- One side frame of a 10 kV load-break switch. It bears three shafts and takes the forces of a spring and two shock absorbers.
- Datum: its outer face, the switch's front plane (depths) and the ground.
- Shaft bushes, 32 outside, sit 50 deep at heights 850, 1270 and 1720. The middle shaft's other bush is 760 mm away.
- Four cross beams end 10 inside the outer face, with their fronts 4 deep, at heights 750, 1130, 1500 and 1825.
- Rails of the cabinet lie behind it, 135 deep. M8 bolts come through them 28 inside the outer face, at heights 690 and 1850.
- A screen 6 thick enters with two tabs, 20 wide, 30 and 105 deep, its underside at 1446.
- A spring acts 60 outside the outer face, between a post at height 1120, 50 deep, and the shaft at 1270. It pulls up to 1200 N.
- The absorbers sit on the outer face and stop 30 J a stroke.
- Indoors. 40 a year.

The middle bearing and the spring's post belong in one plate, because the spring pulls post and shaft toward each other. Nearly all of that force then closes within this part and doesn't reach the cabinet.

It is a channel of 4 mm S235, 1200 high and 135 deep, with flanges of 45. Laser and press brake make it, the bush seats are bored, and it is zinc-plated after welding. The front flange gives the cross beams a face to be welded on. The rear one is tapped M8, so the bolts come in from behind and need no nuts.

The spring pulls 60 mm outside the plate, which loads the near bush with 1200 x 820 / 760 = 1295 N. On the 32 mm seat that is 1295 / (32 x 4) = 10 MPa.

The post has a hole of 12.3 for its spigot, so it is located before it is welded. The screen's tabs go into slots of 20.5 x 6.5, which leave half a millimetre.

The model, in OpenSCAD:

```openscad
// Spring cheek.

$fn = 96;
eps = 0.01;

WELD_PLAY = 0.3;  // in a cut hole that takes a welded pin or hub
BEND = 5;  // inside radius
CHEEK_X = 380;
CHEEK_D = 135;
CHEEK_FLANGE = 45;
CHEEK_T = 4;
CHEEK_Z = [670, 1870];
CHEEK_BOLT_X = CHEEK_X - 28;
CHEEK_BOLT_Z = [CHEEK_Z[0] + 20, CHEEK_Z[1] - 20];
SHAFT_Y = -50;
MAIN_SHAFT_Z = 850;
EARTH_SHAFT_Z = 1270;
UPPER_SHAFT_Z = 1720;
BUSH_D = 32;
SPRING_ANCHOR = 150;
STOP_D = 12;
SCREEN_Z = 1446;
SCREEN_T = 6;
SCREEN_TAB = 20;
SCREEN_TAB_Y = [30 - CHEEK_D, -30];
SCREEN_PLAY = 0.5;  // each slot is so much wider and higher than its tab


// The bent sheet: a web with a flange along each side.
module section() {
    r = BEND + CHEEK_T;
    intersection() {
        translate([0, -CHEEK_D]) square([CHEEK_FLANGE, CHEEK_D]);
        difference() {
            offset(r = r) core(r);
            offset(r = BEND) core(r);
        }
    }
}

// The rectangle between the bend centres, running on past the open side.
module core(r) {
    translate([r, r - CHEEK_D]) square([CHEEK_FLANGE, CHEEK_D - 2 * r]);
}

// A hole through the web.
module web_hole(d, z) {
    translate([-1, SHAFT_Y, z])
        rotate([0, 90, 0])
            cylinder(d = d, h = CHEEK_T + 2);
}

// The web's outer face lies on x = 0, the flanges point to +x.
module switch_cheek() {
    difference() {
        translate([0, 0, CHEEK_Z[0]])
            linear_extrude(CHEEK_Z[1] - CHEEK_Z[0])
                section();

        for (z = [MAIN_SHAFT_Z, EARTH_SHAFT_Z, UPPER_SHAFT_Z])
            web_hole(BUSH_D, z);

        for (z = CHEEK_BOLT_Z)
            translate([CHEEK_X - CHEEK_BOLT_X, -CHEEK_D / 2, z])
                rotate([90, 0, 0])
                    cylinder(d = 8, h = CHEEK_D / 2 + eps);

        for (y = SCREEN_TAB_Y)
            translate([-eps, y - (SCREEN_TAB + SCREEN_PLAY) / 2, SCREEN_Z])
                cube([CHEEK_T + 2 * eps, SCREEN_TAB + SCREEN_PLAY, SCREEN_T + SCREEN_PLAY]);
    }
}


difference() {
    switch_cheek();
    web_hole(STOP_D + WELD_PLAY, EARTH_SHAFT_Z - SPRING_ANCHOR);
}
```
